Please design the lower pivot for a robot's balance spring, 2,000 a year.

It stands on the inner face of a cast ear, 8 mm thick with a 10.2 mm hole; take that face as zero. The spring's plane lies 28 mm inward. Its eye sits on a pair of rollers, each 8 mm wide with a 16 mm bore, which together fill 20 to 36 mm and must swing freely. The rollers' flanges are 46 mm across.

The spring pulls up to 1,070 N square to the pivot and changes direction as the arm leans. The arm swings past, so everything, fixings included, must end within 60 mm of the ear. The place is open to dust and spatter.

The pull acts 28 mm from the ear, so the foot sees 1,070 x 28 = 30 N m. A stepped sleeve with one M10 screw through ear and sleeve takes this without a thread in the casting. Its 27 mm foot needs about 8 kN of clamping to stay shut, well within an M10's means.

The thick part runs to 19.8 mm and is the outer stop of the rollers, on the ear's side. From there a 15.95 mm journal runs to 36.2 mm, which leaves the rollers 0.2 mm at each side when washer and nut are tight. At the step the spring bends the journal, hollow as it is, with only 26 MPa.

Both diameters and the 10.2 mm bore share one axis, so it is turned from 28 mm bar in free-cutting steel and zinc plated. With an M10 x 60 screw everything ends 52 mm from the ear.

CAD program (build123d, mm):

```python
"""Spring anchor. Heights count from the robot's middle: the ear's face is at z = 108, and inward is toward lower z."""

from build123d import *

LEAD_IN = 0.5
SEAL_LEAD = (2.25, 5)  # depth and length of the cone that opens a seal's lip, DIN 3760
CASE_JOINT = 116
SPRING_Y = 80
EAR_T = 8
SHEAVE_HALF = 8
ANCHOR = [SPRING_Y - SHEAVE_HALF - 0.2, 15.95, SPRING_Y + SHEAVE_HALF + 0.2, 27, CASE_JOINT - EAR_T]
ANCHOR_BORE = [ANCHOR[0], 10.2, ANCHOR[-1]]


def outline(points, radius=0):
    face = Face(Wire.make_polygon(points))
    return face.fillet_2d(radius, face.vertices()) if radius else face


def contour(steps, inside=False, sharp=None, track=None):
    """Points (r, z) along steps [z, d, z, d, ..., z], with a lead-in on each exposed corner but those of the diameter sharp; an end of the diameter track has a seal's."""
    zs, ds, sign = steps[::2], steps[1::2], -1 if inside else 1
    points = []
    for k, d in enumerate(ds):
        for end, other in ((0, k - 1), (1, k + 1)):
            rise = sign * (d - ds[other]) / 2 if 0 <= other < len(ds) else 9
            size = 0 if d == sharp or rise < 0.75 else LEAD_IN if rise > 1.6 and d > 12 and zs[k + 1] - zs[k] > 1.5 else 0.3
            size, length = SEAL_LEAD if d == track and not 0 <= other < len(ds) else (size, size)
            corner = [(d / 2 - sign * size, zs[k + end]), (d / 2, zs[k + end] + (-length if end else length))]
            points += corner[::-1 if end else 1] if size else corner[:1]
    return points


def section(steps, bore=None, sharp=None, track=None):
    """Points (r, z) round the half section of a turned piece; the bore may be blind."""
    inner = contour(bore, True) if bore else [(0, steps[0]), (0, steps[-1])]
    if bore and bore[0] > steps[0]:
        inner = [(0, steps[0]), (0, bore[0]), (bore[1] / 2, bore[0]), *inner[2:]]
    elif bore and bore[-1] < steps[-1]:
        inner = [*inner[:-2], (bore[-2] / 2, bore[-1]), (0, bore[-1]), (0, steps[-1])]
    return contour(steps, sharp=sharp, track=track) + inner[::-1]


def turned(steps, bore=None):
    """The sketch that a turned piece is revolved from."""
    return Rot(90, 0, 0) * outline(section(steps, bore))


with BuildPart() as anchor:
    revolve(turned(ANCHOR, ANCHOR_BORE))

result = anchor.part
```
